Four curved tines make up one jaw of a grab, and a bolted blade runs across their tips. We need the piece that ties the tines together there and takes the blade's bolts.

Datum: the blade's cutting edge and the middle of its width. The blade is 512 mm wide and 180 mm high, and lies flat against this piece.
- Tines are 20 mm thick, centred 82 and 246 mm either side of the middle. They end 70 mm above the edge.
- Six M16 bolts sit 122 mm above the edge, at 36, 128 and 200 mm either side of the middle.
- Rated load is 27 kN, 22 mm above the edge, pulling the blade away from this piece.
- Stone and scrap scrape over it.
- It must stay behind the blade.

Yearly need: 240.

Stone slides over this piece, so it is 450 HB wear plate, 15 mm thick and preheated for welding. It stays flat, and the laser cuts the outline and the 18 mm bolt holes together.

The shape is a comb. Slots 20.3 mm wide drop over the two inner tines, and open notches take the outer ones. Below the tine ends a strip 25 mm high runs the full width, so the three teeth stay one piece and set the tines' spacing during welding.

The blade levers about its top edge, so the bolts carry 27 × 158 / 58 = 74 kN, or 12 kN each. With each tooth simply supported between its tines, bending at the bolt line is about 100 MPa. Local stress at the slot corners is higher and needs a test.

The part in CadQuery (millimetres):

```python
"""Tip carrier."""

import cadquery as cq

WELD_GAP = 0.15
M16_CLEAR = 18
TINE_T, TINE_PITCH = 20, 164
OUTER_Y = (3 * TINE_PITCH - TINE_T) / 2
JAW_W = 2 * (OUTER_Y + TINE_T)
BLADE_L = 180
BLADE_BOLT_S = 122
BLADE_BOLT_PITCH = 72
BLADE_BOLTS = [(k * TINE_PITCH + e * BLADE_BOLT_PITCH / 2, BLADE_BOLT_S) for k in (-1, 0, 1) for e in (-1, 1)]
CARRIER_T, CARRIER_FROM, TINE_END = 15, 45, 70
UP = (True, False, False)

slots = (
    cq.Workplane("XY", origin=(0, TINE_END - WELD_GAP, 0))
    .rarray(TINE_PITCH, 1, 4, 1)
    .box(TINE_T + 2 * WELD_GAP, BLADE_L, CARRIER_T, centered=UP)
)

carrier = (
    cq.Workplane("XY")
    .box(JAW_W, BLADE_L - CARRIER_FROM, CARRIER_T, centered=UP)
    .translate((0, CARRIER_FROM, 0))
    .cut(slots)
    .pushPoints(BLADE_BOLTS)
    .circle(M16_CLEAR / 2)
    .cutBlind(CARRIER_T)
)

result = carrier
```
